The steered rear wheel of a mower hangs on this upright shaft; 30,000 a year, its lower end in spray.

Datum is the top of the wheel's fork, 122 mm above the ground; heights in mm. The fork has a 16 mm bore, 16 deep, below the datum. Above it come a lip seal for a 20 mm shaft (2 to 9), two ball bearings 17 × 30 × 7 (from 13.5 and from 41), a gear with a bore 14.1 across flats (58 to 68), a 17 mm circlip over it, and an encoder ring of 17.08 bore (69.5 to 75.5).

When the mower is lifted, fork and shaft must drop 4 mm through the bearings by their own weight, until the gear's hub, which reaches down to 52, lands on the upper bearing's inner ring. The motor's lead, with its 8 mm plug, passes up through the middle, and a slit seal for a 9 mm bore closes the top round it.

Loads: 157 N upward, 130 N sideways at the ground, 4 N m of steering.

Seal and bearings want round, smooth seats on one axis, and the foot gets wet: a turned shaft in stainless 303.

A 9 mm bore passes the plug. The stress is highest at the fork's top, 130 N × 122 mm = 15.9 N m. On 16.04 mm diameter less the bore that makes 15,900 / 365 = 44 MPa.

The foot is 16.04 mm thick, a press fit in the fork, with a tapered lead. Then comes a 20 mm collar. The seal runs on it, and its upper shoulder carries the wheel's upward load into the lower bearing's inner ring.

Above, the shaft is 16.97 mm, so it slides in the 17 mm bearings with 0.03 mm of play and can drop.

The two flats, 14 mm apart, start only at 58 mm. After a 4 mm drop the upper bearing still sits on the full round. A groove of 16.2 mm at 68 mm takes the circlip that holds the gear.

The model, in OpenSCAD:

```openscad
// Spindle. Its z = 0 is the ground; the datum, the fork's top, is z = 122.

$fn = 96;

GEAR_Z = 180;
GEAR_W = 8;
STEER_BEARINGS = [135.5, 163];
SPINDLE_TOP = 198.5;
FORK_CROWN = 106;
FORK_TOP = 122;

SPINDLE_FLATS = 14;
GEAR_TOP = GEAR_Z + GEAR_W + 2;
SPINDLE_BORE = 9;
SPINDLE_CLIP = GEAR_TOP;
SPINDLE_R = 16.97 / 2;  // greased, it slides in its bearings
SPINDLE = [
    [7.5, FORK_CROWN],
    [8.02, FORK_CROWN + 1],
    [8.02, FORK_TOP],
    [10, FORK_TOP],
    [10, STEER_BEARINGS[0] - 0.5],
    [9.5, STEER_BEARINGS[0]],
    [SPINDLE_R, STEER_BEARINGS[0]],
    [SPINDLE_R, SPINDLE_CLIP],
    [8.1, SPINDLE_CLIP],
    [8.1, SPINDLE_CLIP + 1.1],
    [SPINDLE_R, SPINDLE_CLIP + 1.1],
    [SPINDLE_R, SPINDLE_TOP - 0.6],
    [7.9, SPINDLE_TOP]
];

module spindle() {
    difference() {
        rotate_extrude()
            polygon(concat(
                [[SPINDLE_BORE / 2, FORK_CROWN]],
                SPINDLE,
                [[SPINDLE_BORE / 2, SPINDLE_TOP]]
            ));

        for (a = [0, 180])
            rotate(a)
                translate([-9, SPINDLE_FLATS / 2, GEAR_Z])
                    cube([18, 12 - SPINDLE_FLATS / 2, SPINDLE_TOP + 1 - GEAR_Z]);
    }
}

spindle();
```
